This is the nose of an automatic pipette, onto which disposable 10 ml tips are wedged and from which they are pushed off again.

Measured down from the barrel's lower end:
- Barrel: aluminium, 22 mm outside, bored 17 mm, with a 0.5 mm chamfer at the bore's mouth. The nose is held in this bore.
- Piston: 16 mm, in the same bore. At its lowest it stops 11 mm above the barrel's lower end.
- Tip: its mouth stops 4 mm below the barrel. Its socket is 14.0 mm wide at the mouth and 12.5 mm wide 15 mm further in.
- The tip must seal by its own grip, and still seal when pushed on a little further.
- Air passes through the middle to move the liquid.
- Pushing off a jammed tip pulls the nose with up to 400 N.
- Thousands of tip changes; wiped with alcohol.
- 10 needed a year.

Wear from tip changes and the wiping point to stainless 304; the round shape points to the lathe, where taper, spigot and bore are made together.

The taper follows the socket at 1:10 on the diameter, but 0.08 mm larger, so a soft tip stretches and seals. It runs from 12.58 mm at the nose to 14.48 mm at the barrel, 19 mm long. The socket covers 15; the other 4 are reserve for a tip pushed on harder.

A 17.03 mm spigot, 10 long, is pressed into the 17 mm bore, and ends 1 mm short of the piston's lowest point. With 0.03 mm interference the pressure is about 26 MPa, so over the 9 mm between the two chamfers friction holds 0.12 x 26 x 481 mm² = 1.5 kN against the 400 N pull. No thread or glue is needed, and the spigot's end is chamfered to start straight.

A 5 mm bore carries the air.

The part in CadQuery (millimetres):

```python
"""Tip cone."""

import cadquery as cq

PISTON = (16, 105)
TIP_CONE = (14, 12.5, 15)
BARREL_BORE = PISTON[0] + 1  # the piston touches nothing but its seal
TIP_DRAW = 4
TIP_GRIP = 0.08


def turned(*corners):
    """A turned piece, revolved from its half section; corners are (diameter, z)."""
    return (
        cq.Workplane("XZ")
        .polyline([(d / 2, z) for d, z in corners])
        .close()
        .revolve(360, (0, 0), (0, 1))
    )


(wide, narrow, length), seat = TIP_CONE, BARREL_BORE + 0.03
root = wide + (wide - narrow) * TIP_DRAW / length

result = turned(
    (5, -length - TIP_DRAW),
    (narrow + TIP_GRIP, -length - TIP_DRAW),
    (root + TIP_GRIP, 0),
    (seat, 0),
    (seat, 9.5),
    (seat - 1, 10),
    (5, 10),
)
```
